Wanted: the fixed half of a hinge for refrigerator doors, left-hand and right-hand, 7,200 a year.

Datum: the pin's axis, level with the middle of the door's leaf; y points to the cabinet, z up.
- The jamb's face is at y = 47 mm, with three M5 tapped holes at x = 0, z = -30, 0 and 30. The cabinet's side is 21.5 mm outward of the axis.
- The door's edge is 14 mm from the axis and swings about it.
- The door's leaf spans z = ±48 and y = -19 to 25 when shut, and reaches 14 mm from the axis toward the door and 12 mm away from it. Beyond y = 11 only a 4 mm plate of it is left, on the door's edge, and a 3.5 mm wall across each end, top and bottom; the plate carries screw heads 3.7 mm high and 9.5 mm wide at y = 17, z = -30, 0 and 30. It must be stopped at 120° of opening, on either hand.
- Below it sits a cam of 20 mm diameter, whose ramps lift the leaf some 11 mm as the door opens. The underside of its collar is at z = -65, and its 16 mm hexagon shank, 30 mm long, must not turn.
- A 10 mm pin passes through, held by a clip underneath.

Someone may push an open door with 100 N, 636 mm from the pin; two hinges share that. Wet kitchen air, daily washing.

At 7,200 a year, a zinc die casting pays for its tool and forms strap, knuckle and stop in one piece. It is plated against the wet.

An 8 mm strap lies on the jamb with three 5.5 mm screw holes. The knuckle is 35 mm high and 26 mm wide. Its nose is round about the pin at 12.7 mm radius, so the door's edge clears it by 1.3 mm. A slide forms the hexagon socket, 31 mm deep, above a floor 3.2 mm thick at the pin, with a 10.2 mm bore for it.

The stop is a lug with two slanted facets, one for each hand, so one casting serves all doors. The push gives 100 × 0.636 / 2 = 32 N m at each hinge. An 18 mm deep spine therefore ties lug to knuckle, with a well for the lowest screw. Cores from the back keep the walls thin. The margin at the stop is small, and I want it tested.

The model, in FreeCAD:

```python
"""Cabinet leaf."""

import math
import FreeCAD as App
import Part
from FreeCAD import Vector

PIN_X = 14
PIN_Y = 47
LEAF_H, LEAF_W, LEAF_T, KNUCKLE_H, KNUCKLE_W, NOSE = 96, 24, 4, 35, 26, 11
SCREW_PITCH = 30
STRAP_T = 8
SPINE_H, WELL_H = 18, 13  # a cored spine ties the knuckle to the stop's lug; the lowest screw sits in a well of it
NOSE_GAP, HEX_R = 1.3, 3  # the door's edge swings so far clear of the knuckle; the corners of the cams' shanks
CAM_D = 20
CAM_BORE = 10.2
HEX = 16
COLLAR = 1.5
CAM_H = 13
RAMP = 97
OVER = 7  # degrees of ramp that are left when the door is shut, so that it is still pressed home
SWING, STOP_W, STOP_H, STOP_Y, STOP_Z = 120, 18, 16, 17.5, -14  # the door leaf meets a lug on the cabinet leaf
REST = CAM_H * OVER / RAMP
KNUCKLE_TOP = -LEAF_H / 2 - CAM_H - REST - 2 * COLLAR
THREE = [-SCREW_PITCH, 0, SCREW_PITCH]


def rear(z):
    """A placement on the leaf's rear face, with its z axis pointing to the front."""
    return App.Placement(Vector(0, PIN_Y, z), App.Rotation(Vector(1, 0, 0), 90))


def drafted(place, section, height, draft):
    """A section is the centres of its corners, counterclockwise, and their radius, which shrinks with the draft."""
    centres, radius = section
    step = 360 / len(centres)
    wires = []
    for z, r in ((0, radius), (height, radius - height * math.tan(math.radians(draft)))):
        arcs = [
            Part.makeCircle(r, Vector(x, y, z), Vector(0, 0, 1), i * step, (i + 1) * step)
            for i, (x, y) in enumerate(centres)
        ]
        edges = []
        for arc, following in zip(arcs, arcs[1:] + arcs[:1]):
            edges += [arc, Part.makeLine(arc.Vertexes[-1].Point, following.Vertexes[0].Point)]
        wires.append(Part.Wire(edges))
    solid = Part.makeLoft(wires, True, True)
    solid.Placement = place
    return solid


def rounded(w, h, r):
    x, y = w / 2 - r, h / 2 - r
    return [(x, y), (-x, y), (-x, -y), (x, -y)], r


def hexagon():
    r = (HEX / 2 - HEX_R) / math.cos(math.pi / 6)
    angles = [math.pi / 6 + i * math.pi / 3 for i in range(6)]
    return [(r * math.cos(a), r * math.sin(a)) for a in angles], HEX_R


def socket(z, depth):
    """The hexagon that keys a cam."""
    # two of its corners lie on the x axis
    turn = App.Rotation(Vector(1, 0, 0), 180) * App.Rotation(Vector(0, 0, 1), 30)
    return drafted(App.Placement(Vector(0, 0, z), turn), hexagon(), depth, 0.5)


def stop_lug():
    """Its nose has a facet for each hand of door, which the door leaf's side meets at SWING."""
    turn = math.radians(SWING - 90)
    tip = LEAF_W / 2 / math.cos(turn)
    side = tip + STOP_W * math.tan(turn)
    corners = [(0, tip), (STOP_W, side), (STOP_W, 2 * PIN_Y), (-STOP_W, 2 * PIN_Y), (-STOP_W, side)]
    outline = Part.makePolygon([Vector(x, y, STOP_Z - STOP_H) for x, y in corners + corners[:1]])
    facets = Part.Face(outline).extrude(Vector(0, 0, 2 * STOP_H))
    lug = drafted(rear(STOP_Z), rounded(STOP_W + 1, STOP_H + 1, 1.5), PIN_Y - STOP_Y, 1)
    return lug.common(facets)


def knuckle_casting():
    middle = KNUCKLE_TOP - KNUCKLE_H / 2 + 0.6
    length = LEAF_H / 2 - middle  # the strap ends inside the knuckle
    spine_top, well_foot = STOP_Z + (STOP_H + 1) / 2, -SCREW_PITCH - WELL_H / 2

    foot = middle - KNUCKLE_H
    outline = Part.makeCylinder(PIN_X - NOSE_GAP, 2 * KNUCKLE_H, Vector(0, 0, foot)).fuse(
        Part.makeBox(2 * KNUCKLE_W, 2 * PIN_Y, 2 * KNUCKLE_H, Vector(-KNUCKLE_W, 0, foot))
    )
    well = App.Placement(Vector(0, PIN_Y - SPINE_H, -SCREW_PITCH), App.Rotation(Vector(1, 0, 0), -90))
    leaf = (
        drafted(rear(middle), rounded(KNUCKLE_W, KNUCKLE_H + 1.2, 1.5), PIN_Y + PIN_X, 1)
        .common(outline)
        .fuse(drafted(rear(LEAF_H / 2 - length / 2), rounded(KNUCKLE_W, length, 1.5), STRAP_T, 1))
        .removeSplitter()
        .fuse(drafted(rear((spine_top + middle) / 2), rounded(KNUCKLE_W, spine_top - middle, 1.5), SPINE_H, 1))
        .removeSplitter()
        .cut(drafted(well, rounded(KNUCKLE_W - 2 * LEAF_T, WELL_H, 3), SPINE_H - STRAP_T, 1.5))
        .fuse(stop_lug())
        .removeSplitter()
    )
    for z, w, h, depth in (
        (middle, KNUCKLE_W, KNUCKLE_H, PIN_Y - NOSE),
        (STOP_Z, STOP_W, STOP_H, PIN_Y - STOP_Y - 5),
        ((KNUCKLE_TOP + well_foot) / 2, KNUCKLE_W - 2, well_foot - KNUCKLE_TOP - 2, SPINE_H - LEAF_T),
        (STOP_Z, KNUCKLE_W - 2, STOP_H + 2, SPINE_H - LEAF_T),
    ):
        leaf = leaf.cut(drafted(rear(z), rounded(w - 6, h - 6, 2), depth, 1.5))

    seat = Part.makeCylinder((CAM_D + 1) / 2, 2, Vector(0, 0, KNUCKLE_TOP))
    return leaf.cut(seat).cut(socket(KNUCKLE_TOP, KNUCKLE_H - LEAF_T))


screw_holes = [Part.makeCylinder(5.5 / 2, STRAP_T + 1, Vector(0, PIN_Y, z), Vector(0, -1, 0)) for z in THREE]
cam_bore = Part.makeCylinder(CAM_BORE / 2, 8 + 1, Vector(0, 0, KNUCKLE_TOP - KNUCKLE_H - 1))

result = knuckle_casting()
for hole in screw_holes + [cam_bore]:
    result = result.cut(hole)
result = result.removeSplitter()
Part.show(result)
```
